- One sloping side of a blast cabinet's media hopper. Spent grit must slide down it to the drain, and no dust may pass its edges.
- Datum: hopper centre line, heights above the floor.
- Top: stand side sheet below and chamber wall above, inner faces both at x = 533, with a butt seam at z = 845. Floor bearers start at z = 860.
- Bottom: drain neck, outer face x = 35, 70 wide, top near z = 392.
- Sides: neighbouring hopper plates, met at y = ±376 at z = 826 and at y = ±35 at the neck.
- Passing through: a horizontal pickup socket of 36 diameter at y 0, z 440, welded in.
- Hose grommets for 30 holes at (y 0, z 700) and (50, 740), and for a 12 hole at (-45, 750). Their grooves take 2 mm sheet.
- 150 a year.

Between the given top and neck the plate falls 434 over 496, which is 41°. That is enough for dry grit to slide, so the face stays smooth and flat.

The grommets ask for 2 mm sheet. I laser-cut S235 to a trapezoid that narrows from the full width to the neck's 70, so its slanted edges meet the neighbouring plates for a dust-tight weld.

One bend turns the top into an upright lip 34 high, from z 826 to 860. It lies flat against the inner faces of stand and wall and backs the seam at 845, so one joint seals three sheets.

The socket is horizontal but the sheet slopes, so its hole is an ellipse, about 36.6 x 57.5. The length includes an allowance for a laser that cuts square to the sheet. The grommet holes are plain circles, since the hoses can bend.

The part in CadQuery (millimetres):

```python
"""Hopper right.

x runs along the brief's y from the hopper centre line, y runs inward from the
wall's inner face (the brief's x = 533), and z = 0 lies 826 above the floor.
"""

from math import atan2, cos, hypot, sin, tan
import cadquery as cq

W, D = 1070, 760
T = 2
HOPPER_LIP, HOPPER_TOP, HOPPER_TIP = 860, 826, 392
NECK = 70
PICKUP_Z = 440
SOCKET_D = 36
GROMMET_HOLE = 30
HOSE_WAYS = [(380, 700), (430, 740)]  # where the media and air hoses pass the hopper: y from the cabinet's front, which is D / 2 before the centre line, and z above the floor
TUBE_HOLE = 12
TUBE_WAY = (335, 750)  # the blow gun's tube likewise

SIDE_RUN = (W - NECK) / 2 - T
half = D / 2 - 2 * T
slant = hypot(SIDE_RUN - T, HOPPER_TOP - HOPPER_TIP)
slope = atan2(HOPPER_TOP - HOPPER_TIP, SIDE_RUN - T)
lean = T / 2 / tan(slope)

# The outer face of the hopper plate: y runs up the slope, z points out.
hopper_face = cq.Plane(
    origin=(0, T - T * sin(slope), -T * cos(slope)),
    xDir=(1, 0, 0),
    normal=(0, -sin(slope), -cos(slope)),
)


def on_hopper(u, z):
    """The place on that face at u along it and z above the floor."""
    return u, (z - HOPPER_TOP - hopper_face.origin.z) / hopper_face.yDir.z


# A trapezoid with an upright lip; neighbours meet at their inner edges.
bend_z = -T * cos(slope) / (1 + sin(slope))
plate = (
    cq.Workplane("YZ")
    .polyline([
        (SIDE_RUN, HOPPER_TIP - HOPPER_TOP),
        (T, 0),
        (T, HOPPER_LIP - HOPPER_TOP),
        (0, HOPPER_LIP - HOPPER_TOP),
        (0, bend_z),
        (SIDE_RUN - T * sin(slope), HOPPER_TIP - HOPPER_TOP - T * cos(slope)),
    ])
    .close()
    .extrude(half - 1, both=True)
    .edges(cq.selectors.NearestToPointSelector((0, T, 0)))
    .fillet(T)
    .edges(cq.selectors.NearestToPointSelector((0, 0, bend_z)))
    .fillet(2 * T)
)
for side in (-1, 1):
    plate = plate.cut(
        cq.Workplane(hopper_face)
        .polyline([(side * half, 0), (side * half, -slant), (side * NECK / 2, -slant)])
        .close()
        .extrude(2 * T, both=True)
    )

u, v = on_hopper(0, PICKUP_Z)
socket = (
    cq.Workplane(hopper_face)
    .center(u, v - lean)
    .ellipse(SOCKET_D / 2 + 0.3, SOCKET_D / 2 / sin(slope) + lean + 0.3)
    .extrude(2 * T, both=True)
)
hoses = (
    cq.Workplane(hopper_face)
    .pushPoints([on_hopper(y - D / 2, z) for y, z in HOSE_WAYS])
    .circle(GROMMET_HOLE / 2)
    .extrude(8, both=True)
)
tube = (
    cq.Workplane(hopper_face)
    .pushPoints([on_hopper(TUBE_WAY[0] - D / 2, TUBE_WAY[1])])
    .circle(TUBE_HOLE / 2)
    .extrude(8, both=True)
)

result = plate.cut(socket).cut(hoses).cut(tube)
```
